This piece joins a gear's output to the next section of a robot arm. It passes 200 N m in service and about 230 N m in an emergency stop, with a tilting moment as large: on the first joint it also carries the second joint's torque, crosswise.

From the seam's face, toward the gear:

- Gear: a 63 mm boss with its face at 11 mm, and eight M8 threads, 13 mm deep, on a 42 mm circle.
- Next section: a pilot bore 84 mm across and 3.5 mm deep. Ten M5 bolts wait in it on a 98 mm circle, at 90° and 270° and 24° and 48° to each side; their washers are 10 mm. Once this piece is in place, a key 4 mm wide and 12 mm long is slid in from the rim at 208°; it stands 1.5 mm proud.
- A wire tube of 18.46 mm, with a 21.5 mm collar, is bonded in from 4 to 11 mm.
- A rubber band needs a 112 mm seat from 3 to 5 mm, with a 110.8 mm groove.
- A fixed ring, 80.7 mm inside, starts at 11.5 mm.
- One in three carries an M3 cable post on the side away from the gear, 36 mm off-axis at 341°.
- 2,400 a year.

The gear screws settle the material. At about 15 kN each, eight M8 screws at 21 mm radius hold 8 × 15 × 0.15 × 21 = 378 N m by friction, well over the 230 asked. A tilting moment of 230 N m pulls the most loaded screw with 2 × 230 / (8 × 0.021) = 2,740 N, far below its preload. Under each head that preload presses 15,000 / 69 = 217 MPa. That is close to what 6061 bears, so I take 7075-T6.

Nearly every surface is round, so it is turned from bar, then drilled and slotted on a mill. The screw heads sink 8.3 mm from the spigot's face and leave 5.7 mm clamped on the gear.

The waiting bolts can't be reached from inside. Ten keyholes go through the 5 mm rim: an 11 mm eye passes each washer, and an 11° twist brings the bolt over a 5.5 mm slot. The keyway is 1.8 mm deep, 0.3 mm clear over the key. An 80 mm ledge runs inside the fixed ring with 0.35 mm all round, as a labyrinth. Every flange gets the M3 thread, so there is only one version.

The model, in build123d:

```python
"""Large output flange. Z runs toward the gear, and the seam's face is at z = -83. Angles run from X toward Y."""

from math import cos, radians, sin
from build123d import *

EDGE = 0.5  # lead-in chamfer
SPIGOT_FIT = 0.09
KEYWAY_PLAY = 0.05  # DIN 6885 sliding fit, D10
PITCH = {2.5: 0.45, 3: 0.5, 4: 0.7, 5: 0.8, 6: 1, 8: 1.25}
CLEAR = {2.5: 2.9, 3: 3.4, 4: 4.5, 5: 5.5, 6: 6.6, 8: 9}
HEAD_D = {2.5: 4.5, 3: 5.5, 4: 7, 5: 8.5, 6: 10, 8: 13}  # ISO 4762
BAND_T = 1
BAND_GAP = 0.3
SEAM_BOLTS = [side + step * 24 for side in (90, 270) for step in range(-2, 3)]  # five on each side
KEY_TURN = 11  # from a bolt to its keyhole's eye
KEY_ANGLE = 208  # a radial key in each seam's face sets the twist and locks it
BEAD_H = 0.6
BEAD_W = 0.9
SLIDE_T = 1.5
SLIDE_LEDGE = 2
BEARING_W, TUBE_BEARING_W = 7, 5
PLATE_T = 4
SLEEVE_FLANGE_T = 5
BRAKE_PLATE_T = 3
STAR_T = 1.5
CLUTCH_T = 1.5
HUB_THREAD_L = 4.8
RING_T = 1.5
READER_GAP = 1.4
BOARD_T = 1.6
LOWER_PILLAR = 18
MIDDLE_PILLAR = 8
POST_THREAD = 6.5
ELBOW_POST = (34, 12)  # on the large output flange


class Size:
    """A joint size. The origin lies on the joint's axis, and the seam's face is at z = -out."""

    def __init__(self, **sizes):
        vars(self).update(sizes)
        self.mouth = -self.out + self.rim_t + self.gap
        self.band_foot = self.rim_t - self.band_lap
        self.gear_face = self.mouth - 2
        self.gear_flange = self.gear_face + self.gear_body_l
        self.gear_back = self.gear_flange + self.gear_flange_t
        self.sleeve_face = self.gear_back + PLATE_T
        self.shoulder = self.sleeve_face + SLEEVE_FLANGE_T
        self.shoulder_top = self.shoulder + self.shoulder_t
        self.nose = self.gear_back - 6
        self.nose_end = self.gear_back + 3
        self.front_bearing = self.gear_back + 9
        self.stator = self.front_bearing + BEARING_W + 1 - self.overhang
        self.stack = self.stator + self.winding
        self.rotor_seat = self.stack + self.overhang
        self.stator_end = self.stack + self.stack_l + self.winding
        self.rear_bearing = self.stator_end + 1
        self.back = self.rear_bearing + BEARING_W + 2
        self.deck = self.back + BRAKE_PLATE_T
        self.star = self.deck + 1
        self.clutch = self.star - CLUTCH_T
        self.spring = self.star + STAR_T + CLUTCH_T
        self.hub = self.spring + 0.3
        self.encoder_board = self.deck + LOWER_PILLAR
        self.hub_end = self.encoder_board - READER_GAP - RING_T
        self.tube_bearing = self.hub_end - TUBE_BEARING_W
        self.hub_seat = self.tube_bearing - HUB_THREAD_L
        self.output_ring = self.encoder_board + BOARD_T + READER_GAP
        self.tube_end = self.output_ring + 5
        self.drive_board = self.encoder_board + BOARD_T + MIDDLE_PILLAR
        self.drive_top = self.drive_board + BOARD_T
        self.tube_start = self.gear_face - self.tube_grip - 1.5
        self.grommet_top = self.drive_top + self.grommet_neck
        self.cap_boss = self.drive_top + self.cap_pillar


LARGE = Size(
    name="Large", barrel_d=120, seam_d=114, swell=-5, out=83, port=63, rim_t=5, gap=8, band_lap=2, rim=50, cap=76, cap_round=5, pillar_r=51, port_draft=1.5, blend=6,
    wall=4, cap_wall=2, bolt=5, bolt_l=16, bolt_r=49, eye_d=11, key=4, key_l=12, key_seat=2.5, key_room=1.8, pilot_d=84, spigot=3, floor_r=58.5, shoulder_t=12,
    gear_d=107, gear_body_d=90, gear_body_l=36, gear_flange_t=10, gear_pilot_d=67, gear_boss_d=63, race_r=38, spline_d=63,
    gear_screw=4, gear_screw_l=30, gear_screws=12, gear_screw_r=49.5, cartridge_screw_l=18,
    output_screw=8, output_screw_l=16, output_screws=8, output_screw_r=21,
    sleeve_d=90, stator_d=85, stack_l=25, overhang=8, winding=4.5, rotor_d=54, rotor_bore=38, lead_r=37, lead_d=8, plate_screw_r=37,
    shaft_d=25, shaft_bore=19, nose_d=23, land_d=24, hub_thread=22, bearing_d=37, seal_d=32, boss_d=44, plate_r=45, brake_r=27,
    tube_d=18, tube_bore=15, tube_collar_d=21.5, tube_grip=7, tube_bearing_d=26, clutch_d=40, hub_d=39, hub_flats=36, hub_neck=28.5,
    ring_d=34, ring_bore=30, pole_w=1.5, grommet_d=14, grommet_bore=3.2, grommet_neck=4, band_stretch=2, cap_pillar=10,
    board_r=55, tab_r=41, tube_socket_r=36, rim_socket_r=32, motor_socket_r=30,
)


def polar(radius, angle):
    return radius * cos(radians(angle)), radius * sin(radians(angle))


def ring_of(radius, count, start=0):
    return [polar(radius, start + 360 * k / count) for k in range(count)]


def level(z, down=False):
    """The face at that height, looking up or down, with X kept."""
    return Plane((0, 0, z), x_dir=(1, 0, 0), z_dir=(0, 0, -1 if down else 1))


def steps(start, *lands):
    """The (r, z) outline of a stepped round; each land is (diameter, z at its end)."""
    points = []
    for diameter, end in lands:
        points += [(diameter / 2, start), (diameter / 2, end)]
        start = end
    return points


def half_section(outside, inside, edge=EDGE):
    """The closed (r, z) section of a turned piece, with its square outer corners chamfered."""
    loop, points = [Vector(p) for p in outside + inside[::-1]], []
    for before, corner, after in zip(loop[-1:] + loop, loop, loop[1:] + loop[:1]):
        come, go = corner - before, after - corner
        if corner.X > 0 and come.normalized().cross(go.normalized()).Z > 0.99:
            side = min(come.length, go.length)
            size = side if side < 0.49 else min(edge, round(0.58 * side, 2))
            points += [corner - come.normalized() * size, corner + go.normalized() * size]
        else:
            points.append(corner)
    return list(dict.fromkeys((round(p.X, 3), round(p.Y, 3)) for p in points))


def section_face(points):
    with BuildSketch(Plane.XZ) as face:
        with BuildLine():
            Polyline(*points, close=True)
        make_face()
    return face.sketch


def round_bar(diameter, start, end, mode=Mode.ADD):
    with Locations((0, 0, (start + end) / 2)):
        Cylinder(diameter / 2, abs(end - start), mode=mode)


def drill(face, points, diameter, depth, above=0):
    with Locations(face), Locations(*points):
        round_bar(diameter, above, -depth, Mode.SUBTRACT)


def tap(face, points, size, depth):
    """Blind threads, with the core hole two pitches deeper."""
    drill(face, points, size, depth)
    drill(face, points, size - PITCH[size], depth + 2 * PITCH[size])


def plain_ring(outer, inner, start, end):
    with BuildPart() as ring:
        round_bar(outer, start, end)
        round_bar(inner, start, end, Mode.SUBTRACT)
    return ring.part


def seam_bolts(s, turn=0):
    return [polar(s.bolt_r, angle + turn) for angle in SEAM_BOLTS]


def keyway(s, face):
    """DIN 6885: the key lies on the floor of the next section's keyway, and this one stands clear over it."""
    with BuildSketch(face) as slot, PolarLocations(s.seam_d / 2 - EDGE, 1, KEY_ANGLE):
        SlotOverall(2 * s.key_l + KEYWAY_PLAY, s.key + KEYWAY_PLAY)
    return slot.sketch


def keyholes(s, face):
    """The other side of a seam: the bolts' heads pass the eyes, and a twist brings them over the slots."""
    with BuildSketch(face) as holes:
        for angle in SEAM_BOLTS:
            with BuildLine(mode=Mode.PRIVATE) as way:
                CenterArc((0, 0), s.bolt_r, angle, KEY_TURN)
            SlotArc(way.edge(), CLEAR[s.bolt])
        with Locations(*seam_bolts(s, KEY_TURN)):
            Circle(s.eye_d / 2)
    return holes.sketch


def band_seat(s):
    return s.seam_d - 2 * BAND_T


def bead_seat(s):
    return band_seat(s) - 2 * BEAD_H


def output_screws(s):
    return ring_of(s.output_screw_r, s.output_screws)


def output_screw_seat(s):
    return -s.out - s.spigot + s.output_screw + 0.3


def tube_seat(s):
    return s.tube_d + 0.5


def spigot_face(s):
    return level(-s.out - s.spigot, down=True)


def output_flange_section(s):
    face, rim = -s.out - s.spigot, -s.out + s.rim_t
    outside = steps(face, (s.pilot_d - SPIGOT_FIT, -s.out), (s.seam_d, s.band_foot - s.out), (band_seat(s), rim),
                    (s.pilot_d, s.mouth - SLIDE_T - BAND_GAP), (s.pilot_d - 2 * SLIDE_LEDGE, s.mouth))
    inside = steps(face, (s.tube_collar_d + 0.5, s.gear_face - s.tube_grip), (tube_seat(s), s.gear_face), (s.gear_boss_d, s.mouth))
    return half_section(outside, inside, 0.3)


s = LARGE

with BuildPart() as flange:
    revolve(section_face(output_flange_section(s)), Axis.Z)
    add(plain_ring(s.seam_d, bead_seat(s), s.band_foot - s.out, s.band_foot + BEAD_W - s.out), mode=Mode.SUBTRACT)
    extrude(keyholes(s, level(-s.out)), s.rim_t, dir=(0, 0, 1), mode=Mode.SUBTRACT)
    extrude(keyway(s, level(-s.out)), s.key_room, mode=Mode.SUBTRACT)
    drill(level(s.gear_face), output_screws(s), CLEAR[s.output_screw], s.out)
    drill(level(output_screw_seat(s)), output_screws(s), HEAD_D[s.output_screw] + 0.5, s.out)
    if s is LARGE:
        tap(spigot_face(s), [ELBOW_POST], 3, POST_THREAD)

result = flange.part
```
